This flange passes torque from the gear carrier of a robot joint drive to the limb, and holds the inner ring of the output bearing (bore 50, from 4 to 12 mm behind the output face, our datum). The carrier's face lies 12 mm behind the datum, with a 10 mm pilot 3 high, three 5 mm pins 4.2 high on a 36 circle at 30, 150 and 270°, and six M3 threads on a 42 circle, 12° either side of 90, 210 and 330°; the limb has a 20.04 bore at least 2.5 deep, six M5 clearance holes on a 32 circle from 0° and a 3 mm dowel hole on that circle at 90°. Peak loads are 60 N m of torque and 180 N m of tilt, the housing's lip leaves a 62 mm opening, nothing but the limb's pilot and dowel may stand out, and 1,000 are needed a year.

Tilt decides the design: flange and carrier must squeeze the bearing ring hard enough never to part. Six M3 x 12 screws of class 12.9 give 18 kN, and a 54 mm shoulder bears on the ring at about 26 mm radius, so it lifts at 18 x 26/2, about 230 N m. The body behind the shoulder ends 0.2 short of the carrier, so the clamping goes through the ring.

The screw heads are sunk below the face, with 8 mm of metal under them. Torque comes through the three pins: 60 N m at 18 mm radius is 1.1 kN each, or 56 MPa over 5 x 4 mm. Their holes are 0.1 larger, so that all three enter at once, and retaining compound fills the gap; the central pilot does the centring.

7075-T6 takes these pressures and holds the six M5 threads, which run right through. The part is turned, then drilled, reamed and tapped from both faces. A 20 mm spigot, 2 high, centres the limb.

The model, in build123d:

```python
"""Medium flange."""

import math
from dataclasses import dataclass
from build123d import *

PRESS, SLIP, LEAD = 0.02, 0.04, 0.5  # interference and clearance on the diameter; lead-in chamfer
SNUG = 0.01
CLEARANCE = {2: 2.4, 2.9: 3.4, 3: 3.4, 4: 4.5, 5: 5.5, 6: 6.6}
HEADS = {"ISO4762": {2: (3.8, 2), 3: (5.5, 3), 4: (7, 4), 5: (8.5, 5), 6: (10, 6)}, "ISO7380": {3: (5.7, 1.65), 4: (7.6, 2.2), 5: (9.5, 2.75), 6: (10.5, 3.3)}, "TAPPING": {2.9: (5.5, 2.4)}}
DOWEL_D, DOWEL_LENGTH, DOWEL_OUT = 3, 6, 2
RING_DOWELS = {3: (5, 4), 4: (6, 4), 5: (7, 5), 6: (8, 8)}  # by screw: outside, length


@dataclass(frozen=True)
class Size:
    """What the drives of one diameter share. A drive's output face is its z = 0, its body lies toward -z and its socket looks along +y."""

    name: str
    d: float
    collar: float
    bore: float  # the motor's room
    nose: float  # pilot that locates the drive in its link
    face: float  # mounting face behind the output face
    lip: float  # output bearing behind the output face
    plate: float  # thickness of the link at the mounting face
    roller: tuple  # crossed-roller bearing: bore, outside, width
    clip: float  # thickness of the retaining ring behind it
    ball: str  # rotor bearings
    stator: tuple  # bore, outside, slots
    coils: tuple  # the stator's back iron, its end windings, and their gap to the web: 0 where they are potted and bonded to it
    bell: float  # the rotor bell's seat on its shaft
    mount: tuple  # count, circle, screw
    rear: float  # circle of the six cap screws
    out: tuple  # count, circle, thread
    spigot: float  # pilot on the output flange
    pins: tuple  # carrier's drive pins: circle, diameter
    ring: tuple  # ring gear: pitch circle, outside
    lugs: tuple  # on the ring gear: count, first angle
    board: float
    leads: tuple  # the stator's row of pins: pitch of the phases, y, diameter
    bridge: tuple  # the row of transistors above it on the board: length, width
    idler: str  # bearing on the cap's stub
    idler_gap: float
    bolts: float  # circle of the six screws that draw flange and carrier together; 0: one screw on the axis
    sun_fit: float  # interference of the sun's shank in the rotor shaft

    stack_start = property(lambda s: WEB_TOP + s.coils[2] + s.coils[1])  # from the board's face


MEDIUM = Size("Medium", 80, 88, 68, 70, 7, 4, 4, (50, 66, 8), 1.5, "6801", (34, 60, 24), (2.8, 2, 0.5), 24, (8, 78, "ISO7380 M4x10"), 74, (6, 32, 5), 20, (36, 5), (57.6, 67), (4, 45), 64, (13.5, -23, 2), (40, 7), "6805", 3, 42, 0.025)
LARGE = Size("Large", 100, 100, 88, 82, 7, 3, 4, (60, 76, 8), 1.5, "6801", (54, 81, 36), (2.8, 2, 0.5), 36, (8, 92, "ISO7380 M4x10"), 94, (6, 42, 5), 30, (46, 6), (75.6, 85), (8, 22.5), 82, (13.5, -32, 2), (40, 7), "6805", 5, 52, 0.025)
CAP = 9
CAP_PINS = (195, 345)
HANGER = 5
BOLT_POSTS, BOLT_SPREAD = (90, 210, 330), 12  # the carrier's posts between the planets; each takes two screws, this many degrees from its middle
SPIGOT = 2
LAND = 1.5
WEB_RIM = 3
WEB = 1.5
BELL = 1.5
RUN = 0.5
WEB_TOP = WEB_RIM + WEB  # from the board's face
PLUG_LUG, PLUG_SCREW_Z = (8, 1.5), 5.8  # width and thickness of the plug's steel lug; its screw in the housing, from the board's face


@dataclass(frozen=True)
class Drive:
    name: str
    size: Size
    length: float
    gears: float  # length of the reducer
    stages: tuple  # ratios, from the motor
    rated: float  # N m
    peak: float
    speed: float  # degrees a second
    flange: str
    pins: int = 3  # that reach from the carrier into the flange
    bearings: int = 1  # crossed rollers side by side: two where an arm or a crank hangs on the output alone
    keyed: bool = False  # two of its output screws stand in ring dowels

    ratio = property(lambda d: round(math.prod(d.stages)))
    gear_front = property(lambda d: -d.size.lip - d.bearings * d.size.roller[2])
    ring_front = property(lambda d: d.gear_front - d.size.clip - LAND)
    gear_back = property(lambda d: d.gear_front - d.gears)
    case_back = property(lambda d: CAP - d.length)
    bell_front = property(lambda d: d.gear_back - RUN - d.case_back)  # from the board's face
    stack = property(lambda d: d.bell_front - BELL - RUN - d.size.coils[1] - d.size.stack_start)


HIP_DRIVE = Drive("Hip", MEDIUM, 60, 17.5, (5, 5), 20, 60, 690, "Medium")
SWING_DRIVE = Drive("Swing", LARGE, 53.5, 12, (4.5, 4), 30, 90, 720, "Large")
AXES = {"x": Vector(1, 0, 0), "y": Vector(0, 1, 0), "z": Vector(0, 0, 1)}
PLANES = {"x": Plane.YZ, "y": Plane.XZ, "z": Plane.XY}  # sketches are drawn in (y, z), (x, z) and (x, y)
sin, cos, tan = (lambda a, f=f: f(math.radians(a)) for f in (math.sin, math.cos, math.tan))


def way(axis):
    return AXES[axis[1]] * (1 if axis[0] == "+" else -1) if isinstance(axis, str) else Vector(axis)


def facing(axis, origin, up=None):
    """A place whose z lies along axis and whose y lies along up."""
    z = way(axis)
    y = way(up) if up else Vector(0, 0, 1) if abs(z.Z) < 0.9 else Vector(0, 1, 0)
    return Plane(origin, x_dir=y.cross(z), z_dir=z).location


def on(axis, level, points):
    """Places on the face that looks along axis, at that level."""
    return [facing(axis, PLANES[axis[1]].from_local_coords(p) + AXES[axis[1]] * level) for p in points]


def ring_of(count, circle_d, start=0.0):
    return [(circle_d / 2 * cos(start + 360 * k / count), circle_d / 2 * sin(start + 360 * k / count)) for k in range(count)]


def enclosed(spans):
    """The face inside corners that are a point or three points of an arc, with straight lines between them."""
    with BuildSketch() as sketch:
        with BuildLine():
            for here, after in zip(spans, spans[1:] + spans[:1]):
                if len(here) == 3:
                    ThreePointArc(*here)
                if (here[-1] - after[0]).length > 1e-6:
                    Line(here[-1], after[0])
        make_face()
    return sketch.sketch


def turned(profile, places=(Location(),), mode=Mode.ADD):
    """Revolves corners (diameter, z), or (diameter, z, chamfer), about the z of each place."""
    points, corners = [Vector(c[0] / 2, c[1]) for c in profile], []
    for k, (p, corner) in enumerate(zip(points, profile)):
        near = (points[k - 1], points[(k + 1) % len(points)])
        corners += [[p + (q - p).normalized() * corner[2]] for q in near] if len(corner) > 2 else [[p]]
    solid = revolve(Plane.XZ * enclosed(corners).face(), Axis.Z, mode=Mode.PRIVATE).solid()
    add([solid.moved(place) for place in places], mode=mode)


def holes(places, *steps):
    """Stepped holes along the z of each place; steps are (diameter, from, to), downward."""
    turned([(0, steps[0][1]), *[corner for d, top, end in steps for corner in ((d, top), (d, end))], (0, steps[-1][2])], places, Mode.SUBTRACT)


@dataclass
class Screws:
    """A pattern of screws: the places where their heads bear, and the thickness that they clamp."""

    kind: str
    seats: list
    grip: float

    standard = property(lambda s: s.kind.split()[0])
    d = property(lambda s: float(s.kind.split()[1].lstrip("M").split("x")[0]))
    length = property(lambda s: float(s.kind.split("x")[1]))
    counterbore = property(lambda s: round(HEADS[s.standard][s.d][0] + 0.7, 1))


def ring_places(screws):
    """In the joint's face, round the first and the last screw of a row."""
    return [screws.seats[k] * Pos(0, 0, -screws.grip) for k in (0, -1)]


def opposed(screws):
    """Two screws of a bolt circle that stand across from each other."""
    return Screws(screws.kind, screws.seats[::len(screws.seats) // 2], screws.grip)


def ring_seats(screws, fit):
    """For the two ring dowels that carry a drive's torque across a screwed lap: fit -PRESS in the tapped piece, PRESS in the other"""
    d, length = RING_DOWELS[screws.d]
    holes(ring_places(screws), (d + fit, length / 2 + 0.5, -length / 2 - 0.5))


@dataclass
class Mount:
    """A drive at its place in a link. turn: how far its output flange is turned from its socket."""

    drive: Drive
    place: Location
    turn: float = 0.0

    out = property(lambda m: m.place * Rot(0, 0, m.turn))

    def front(self):
        size = self.drive.size
        count, circle_d, kind = size.mount
        return Screws(kind, [self.place * p for p in on("+z", size.plate - size.face, ring_of(count, circle_d))], size.plate)

    def rear(self, link=0.0, standard="ISO7380"):
        """The cap's screws: three, or six where the cap carries load, through a link of that thickness or the pelvis's web."""
        seats = on("-z", -self.drive.length - link, ring_of(6 if link or self.drive is SWING_DRIVE else 3, self.drive.size.rear))
        return Screws(f"{standard} M3x{25 if link else 20}", [self.place * p for p in seats], WEB_RIM + CAP + link)

    def hanger(self):
        """The screws of a drive that hangs by its cap: class 12.9, 3 kN each, with 8 of thread."""
        return self.rear(HANGER, "ISO4762")

    def cap_pins(self, level):
        """The two dowels that key housing, web, cap and link. They let the cap go on one way only, and lead it before the stator's pins meet their socket."""
        r = self.drive.size.rear / 2
        return [self.place * p for p in on("-z", level, [(r * cos(a), r * sin(a)) for a in CAP_PINS])]

    def plug_screw(self):
        size = self.drive.size
        return Screws("ISO7380 M3x6", [self.place * p for p in on("+y", size.d / 2 + PLUG_LUG[1], [(0, self.drive.case_back + PLUG_SCREW_Z)])], PLUG_LUG[1])

    def dowels(self):
        """In the mounting face, between the screws."""
        return [self.place * p for p in on("+z", -self.drive.size.face, ring_of(3, self.drive.size.mount[1], 30))]

    def output(self, kind, grip):
        return Screws(kind, [self.out * p for p in on("+z", grip, ring_of(*self.drive.size.out[:2]))], grip)


FLANGE_SCREW_Z = -1.2
BOLT_Z = -3.8
PIN_DEEP = 4
PIN_PLAY = 0.1  # round the carrier's drive pins, so that they all go in at once; retaining compound fills it


def carrier_boss(drive):
    """The carrier's pilot in the flange: diameter, top. Where it takes a screw, it is narrower than the screw's head."""
    return (10, drive.gear_front + 3) if drive.size.bolts else (6, FLANGE_SCREW_Z - 2.3)


def carrier_screws(drive):
    """They clamp the bearing's inner ring between flange and carrier. Six of class 12.9 give 18 kN, and the flange's shoulder lifts at 230 N m (medium) or 280 (large)."""
    r = drive.size.bolts / 2
    if not r:
        return Screws("ISO7380 M4x8", [Pos(0, 0, FLANGE_SCREW_Z)], FLANGE_SCREW_Z - carrier_boss(drive)[1])
    return Screws("ISO4762 M3x12", on("+z", BOLT_Z, [(r * cos(a + s * BOLT_SPREAD), r * sin(a + s * BOLT_SPREAD)) for a in BOLT_POSTS for s in (-1, 1)]), BOLT_Z - drive.gear_front)


def output_keys(drive):
    return opposed(Mount(drive, Location()).output(f"ISO4762 M{drive.size.out[2]}x16", 0))


drive = HIP_DRIVE

size, back = drive.size, drive.gear_front + 0.2
bore = size.roller[0]
with BuildPart() as part:
    turned([(0, SPIGOT), (size.spigot, SPIGOT, LEAD), (size.spigot, 0), (bore + 4, 0, 0.3), (bore + 4, -size.lip), (bore - SNUG, -size.lip), (bore - SNUG, back, LEAD), (0, back)])
    screws, (boss, top) = carrier_screws(drive), carrier_boss(drive)
    holes([Location()], (boss + SLIP, top + 0.3, back))
    holes(screws.seats, (screws.counterbore, SPIGOT - screws.seats[0].position.Z, 0), (CLEARANCE[screws.d], 0, -screws.grip))
    if size.bolts:
        holes([Location()], (boss + 0.2, SPIGOT, FLANGE_SCREW_Z))
    holes(on("+z", 0, ring_of(*size.out[:2])), (size.out[2], 0, back))
    holes(on("+z", 0, [(0, size.out[1] / 2)]), (DOWEL_D - PRESS, 0, DOWEL_OUT - DOWEL_LENGTH - 1))
    holes(on("-z", back, ring_of(drive.pins, size.pins[0], 30)), (size.pins[1] + PIN_PLAY, 0, -PIN_DEEP - 1))
    if drive.keyed:
        ring_seats(output_keys(drive), -PRESS)

result = part.part
```
